- Fastens the free end of an exoskeleton's thigh strap to the cuff, so that the leg can be let in and out by hand.
- The cuff's shell is smooth anodised aluminium, 50 mm high, with its corners rounded to 6 mm. On the side toward the other leg its outside is a quarter turn of 66 mm radius, then 20 mm straight.
- The strap is loop webbing, 64 mm wide. It comes from behind the leg and lies over the straight and the bend.
- Strap pull: hip torque of 102 N m acts on the cuff 168 mm below the hip, and the strap's two ends share the force.
- Sweat, daily opening, thighs of different girth.
- Four a year; replaceable when worn.

The cuff force is 102/0.168 = 607 N, so the strap's end pulls with about 304 N. Hook tape holds best in shear and over a large area, so it covers nearly the whole side of the shell: 46 mm wide and about 124 mm long. Fully overlapped that is some 5,700 mm², or 0.053 N/mm², to be confirmed by a pull test.

The tape begins 2 mm before the bend, follows the quarter turn and runs 18 mm along the straight. It ends 2 mm short of the shell's end and of both long edges, so no hook edge stands over the metal to scratch or peel. At the shell's two rounded corners, though, square corners of the tape would come within 0.3 mm of the edge, too little for tape that is laid by hand. These two are therefore rounded to 4 mm, which leaves 2 mm there too.

The long run also lets the strap close at different girths, but a thicker thigh takes its extra girth off the overlap: 40 mm more leaves some 3,900 mm², or 0.078 N/mm². The pull test must therefore be made at the shortest overlap that is to be worn. Self-adhesive tape, 1 mm thick, is cut to a rectangle, of which only those two corners are rounded. It needs no holes in the shell, and a worn piece can be peeled off and renewed.

The model, in build123d:

```python
"""Thigh hook tape."""

import math
from functools import cache
from build123d import *

CUFF_T = 3
STRAP_T = 2
CUFF_LAP = 20
CUFFS = {"Thigh": {"across": 175, "ahead": 98, "radius": 63, "height": 50, "strap": 64, "straight": 26}, "Shank": {"across": 130, "ahead": 76, "radius": 39, "height": 40, "strap": 38, "straight": 36}}
TAPE_T = 1
TAPE_CORNER = 4  # the shell's corner of 6, less the 2 that the tape stays inside its edge
STRAP_TAIL = 10
STRAP_BAR_HOLES = {64: 15, 38: 12}
CLEARANCE = {2: 2.4, 2.5: 2.9, 3: 3.4, 4: 4.5, 5: 5.5, 6: 6.6, 8: 9}


def k_factor(radius, t):
    return 0.38 if radius <= t else 0.43 if radius <= 3 * t else 0.5


def flats(t, bends):
    """For bends of (straight before it, angle, inside radius) along y: where each flat starts in the blank, and where it comes to lie."""
    found = [(0, Location())]
    for straight, angle, radius in bends:
        start, place = found[-1]
        allowance = math.radians(abs(angle)) * (radius + k_factor(radius, t) * t)
        axis = Pos(0, start + straight, t + radius if angle > 0 else -radius)
        found.append((start + straight + allowance, place * axis * Rot(angle, 0, 0) * axis.inverse() * Pos(0, -allowance, 0)))
    return found


def folded(blank, t, bends, both_ways=False):
    """A blank of thickness t, bent; both_ways repeats the bends on the far side of y = 0."""
    sheet, laid, far, solids = Solid.extrude(blank.face(), (0, 0, t)), flats(t, bends), 2000, []
    for (start, place), (straight, angle, radius) in zip(laid, [*bends, (far, 0, 0)]):
        flat = sheet & Solid.make_box(far, straight, far, Plane((-far / 2, start, -1)))
        solids += [solid.moved(place) for solid in flat.solids()]
        if angle:
            hinge = Axis((0, start + straight, t + radius if angle > 0 else -radius), (math.copysign(1, angle), 0, 0))
            solids.append(Solid.revolve(flat.faces().sort_by(Axis.Y)[-1], abs(angle), hinge).moved(place))
    with BuildPart() as piece:
        add(solids)
        if both_ways:
            mirror(about=Plane.XZ)
    return piece.part


def tape_bends(kind):
    return [(2, 90, CUFFS[kind]["radius"] + CUFF_T)]


def bar_holes(width, y=0):
    return [(way * STRAP_BAR_HOLES[width], y) for way in (1, -1)]


@cache
def strip_blank(width, bends, last, barred=False, t=STRAP_T):
    with BuildSketch() as blank:
        Rectangle(width, flats(t, bends)[-1][0] + last, align=(Align.CENTER, Align.MIN))
        if barred:
            round_holes(bar_holes(width, STRAP_TAIL), CLEARANCE[4])
    return blank.sketch


def tape_blank(kind):
    """Its far end is rounded to follow the shell's corners."""
    with BuildSketch() as blank:
        add(strip_blank(CUFFS[kind]["height"] - 4, tuple(tape_bends(kind)), CUFF_LAP - 2, t=TAPE_T))
        fillet(blank.vertices().group_by(Axis.Y)[-1], TAPE_CORNER)
    return blank.sketch


@cache
def make_thigh_hook_tape():
    return folded(tape_blank("Thigh"), TAPE_T, tape_bends("Thigh"))


def round_holes(points, d):
    with Locations(*points):
        Circle(d / 2, mode=Mode.SUBTRACT)


result = make_thigh_hook_tape()
```
